We want the robot's electronics wired on the bench and put into the hull in one go, from the side. Design the carrier and lay the units out on it.

Datum: the middle of the hull's floor, y across. Four M3 spacers, 12 mm high, stand at x = ±56, y = ±148. Two walls run along the hull at y = ±74 to ±82. Each has a window from x = -66 to 66, 8 to 114 mm above the floor. The side plates are at y = ±183.

Units (length x width x height, mm): computer 100 x 72 x 34, video server 100 x 28 x 66, converter 74 x 30 x 50, two serial servers 80 x 22 x 52, network switch 100 x 60 x 26. Each has two M3 threads underneath, 0.6 of its length apart. Two circuit boards, 58 x 48 mm, stand on spacers at 50 x 40 mm. All together weigh about 1.1 kg. One a year.

A flat plate is enough: the units are light and all screw on from below. It is laser-cut from 2 mm aluminium 5052, with all 24 holes cut at once.

The windows set the width. At 124 mm the plate passes with 4 mm on each side. At 336 mm long it reaches through both walls and stops 15 mm short of the side plates. Between its feet it sags about 0.6 mm under 1.1 kg. The screw heads underneath stay about 10 mm above the floor, over the 8 mm window sills. Those of the boards' outer screws lie at x = ±56, in line with the 12 mm spacers, so the tray is held about 3 mm high as it slides in, and then set down.

The units stand in one row across the hull, with their long sides along x and 6 to 9 mm between them for plugs and air. The two circuit boards lie side by side near the middle. The computer and the switch take the ends, where they are 100 mm long and leave the feet's screws free beside them. Two of the feet's screws lie outside each wall, so both side plates must come off to reach them. Once they are off and the cables are unplugged, four screws free the whole tray.

The model, in CadQuery:

```python
"""Board tray. Its underside is z = 0, 12 mm above the hull's floor; x and y are the hull's."""

import cadquery as cq

CLEARANCE = {2.5: 2.9, 3: 3.4, 4: 4.5, 5: 5.5, 6: 6.6, 8: 9.0}
MAIN_W = 148
TRAY = (124, 336, 2)
TRAY_FEET = [(a, b) for a in (-56, 56) for b in (-MAIN_W, MAIN_W)]
BOARD = (58, 48, 1.6)
BOARD_HOLES = [(a * (BOARD[0] / 2 - 4), b * (BOARD[1] / 2 - 4)) for a in (-1, 1) for b in (-1, 1)]
BOARDS_AT = [(-31, 12), (31, 12)]
TRAY_UNITS = {"Computer": ((100, 72, 34), [(0, -128)]), "Video server": ((100, 28, 66), [(0, -70)]), "Converter": ((74, 30, 50), [(0, -34)]),
              "Serial server": ((80, 22, 52), [(0, 56), (0, 84)]), "Network switch": ((100, 60, 26), [(0, 134)])}


def moved(points, x=0, y=0):
    return [(a + x, b + y) for a, b in points]


def unit_screws(size):
    return [(-0.3 * size[0], 0), (0.3 * size[0], 0)]


def unit_holes(units):
    return [p for size, places in units.values() for at in places for p in moved(unit_screws(size), *at)]


BOARD_SCREWS = [p for at in BOARDS_AT for p in moved(BOARD_HOLES, *at)]

tray = (
    cq.Workplane("XY")
    .box(*TRAY, centered=(True, True, False))
    .edges("|Z")
    .fillet(3)
    .faces(">Z")
    .workplane(origin=(0, 0, TRAY[2]))
    .pushPoints(TRAY_FEET + unit_holes(TRAY_UNITS) + BOARD_SCREWS)
    .hole(CLEARANCE[3])
)

result = tray
```
